Two of these posts stand flat on an indoor wall and carry a two-tier shelf; each holds two level arms of 30 x 20 x 1.5 mm mild steel tube, laid flat, whose rear ends meet it 20 mm off the wall, centred 165.5 mm above and 159.5 mm below its middle wall screw, and it passes through board notches 31.5 mm wide and 20.75 mm deep. The middle screw is 5 x 70 mm with a 12 mm head, two of 4.5 x 50 mm with 9 mm heads sit 252 mm above and below it, all must reach 40 mm into the wall, and each end takes a plug with a 30 x 20 mm flange, a 12 mm shank and 28.5 x 18.5 mm fins that want a bore 1.5 mm smaller. The upper arm can bring 83 N m, the wall space is 650 mm high, and 10,000 are needed a year.

The plug asks for a 27 x 17 mm bore under a 30 x 20 mm flange, so this is tube with a 1.5 mm wall. In mild steel S235 it welds readily to arms of the same tube, and the equal widths put their side walls in line.

Seen from the front, the middle screw passes two 6 mm holes and reaches 70 - 20 = 50 mm into the wall. A 50 mm screw seated there would reach only 30 mm. At the ends the front wall is therefore opened to 10 mm, and the 9 mm head goes inside to bear on the rear wall, for a reach of 48.5 mm.

The tube is 554 mm long, which puts the end holes 25 mm from its ends and their edges 8 mm clear of the plug shanks. If all 83 N m passed the middle hole, the section there, about 700 mm³, would see 119 MPa against a yield of 235.

It is sawn from stock, drilled from the front in a jig and deburred, then powder coated after welding.

CAD program (CadQuery, mm):

```python
"""Upright. Tube along z, a wide face on the wall, with three places for wall screws."""

import cadquery as cq

HEIGHT = 559
TUBE_W, TUBE_H, TUBE_R = 30, 20, 2.5
TUBE_WALL = 1.5
WALL_HOLE_PITCH = 252
WALL_HOLE = 6
ACCESS_HOLE = 10  # in the front wall at each end: screw and driver pass through to the rear wall
FLANGE_T = 2.5
UPRIGHT_LENGTH = HEIGHT - 2 * FLANGE_T
BORE_W, BORE_H, BORE_R = TUBE_W - 2 * TUBE_WALL, TUBE_H - 2 * TUBE_WALL, TUBE_R - TUBE_WALL
END_HOLE_Z = (-WALL_HOLE_PITCH, WALL_HOLE_PITCH)  # from the upright's middle
WALL_HOLE_Z = (0, *END_HOLE_Z)

bore = cq.Workplane("XY").box(BORE_H, BORE_W, UPRIGHT_LENGTH).edges("|Z").fillet(BORE_R)
upright = cq.Workplane("XY").box(TUBE_H, TUBE_W, UPRIGHT_LENGTH).edges("|Z").fillet(TUBE_R).cut(bore)

for heights, diameter, depth in ((WALL_HOLE_Z, WALL_HOLE, TUBE_H), (END_HOLE_Z, ACCESS_HOLE, TUBE_WALL)):
    holes = (
        cq.Workplane("YZ", origin=(-TUBE_H / 2, 0, 0))
        .pushPoints([(0, z) for z in heights])
        .circle(diameter / 2)
        .extrude(depth)
    )
    upright = upright.cut(holes)

result = upright
```
